A fixed stop is wanted inside a rope clamp. It stands on the back wall, which is aluminium, 5 mm thick, and will be drilled to suit. All distances are from that wall's inside face.

A safety catch, a steel plate 2 mm thick, swings against the pin's side. With end play counted, the plate's near face runs between 0.9 and 2.3 mm off the wall; if the plate tips on its pivot, it can come about 0.5 mm nearer. The cam that carries the plate sweeps over the pin's end and comes no closer than 3.3 mm. The working part must be 2.5 mm across, because the catch and the cam's own stop are shaped for that.

The hand can press the catch on the pin with 250 N. The pin goes in from the inside; the outside is open to reach. Wet use, 8,000 a year.

The nose ends 3 mm off the wall, 0.3 mm short of the sweeping cam, and still overlaps the catch by 0.7 mm when the plate is farthest away. A collar 4.2 mm across and 0.7 mm thick rests on the wall, clear of the plate unless that tips; the plate then meets the collar and stops 0.85 mm sooner.

The collar is there for the joint: the pin is pushed out through the wall and its 2.4 mm shank is peened into a 4.2 mm head outside, which clamps the wall between head and collar.

Cold-drawn 304 suits peening and water. At worst the 250 N acts 2.65 mm from the wall: 250 × 2.65 / 1.36 mm³ = about 490 MPa in the shank if the collar gave no support. The bar yields at 500, so the reserve is small, and a tight collar matters. The pin is turned from bar and left unhardened.

The model, in FreeCAD:

```python
"""Keeper pin, drawn with its head already peened.

Z = 0 is the wall's outside face, Z = -5 its inside face; the nose points to -Z.
"""

import FreeCAD as App
import Part
from FreeCAD import Vector

PLAY = 0.1
SHEET = 5  # thickness of the wall
PIN_D = 2.5
PIN_HEAD = (4.2, 0.8, 0.4)
PIN_DIMPLE = (1.6, 0.2)
PIN_COLLAR, PIN_LENGTH = (4.2, 0.7), 3  # inside the shell
PIN_STEPS = [(PIN_D - PLAY, SHEET), (PIN_COLLAR[0], SHEET + PIN_COLLAR[1]), (PIN_D, SHEET + PIN_LENGTH)]


def turned(profile):
    points = [Vector(x, 0, z) for x, z in profile]
    face = Part.Face(Part.makePolygon(points + points[:1]))
    return face.revolve(Vector(0, 0, 0), Vector(0, 0, 1), 360)


def head(d, h, edge):
    """Profile of a chamfered head that stands on z = 0, from the axis outward."""
    return [(0, h), (d / 2 - edge, h), (d / 2, h - edge), (d / 2, 0)]


def shank(steps):
    tops = [0, *(depth for _, depth in steps)]
    return [(d / 2, -z) for (d, depth), top in zip(steps, tops) for z in (top, depth)]


dimple = [(0, PIN_HEAD[1] - PIN_DIMPLE[1]), (PIN_DIMPLE[0] / 2, PIN_HEAD[1])]

result = turned([*dimple, *head(*PIN_HEAD)[1:], *shank(PIN_STEPS), (0, -PIN_STEPS[-1][1])])
Part.show(result)
```
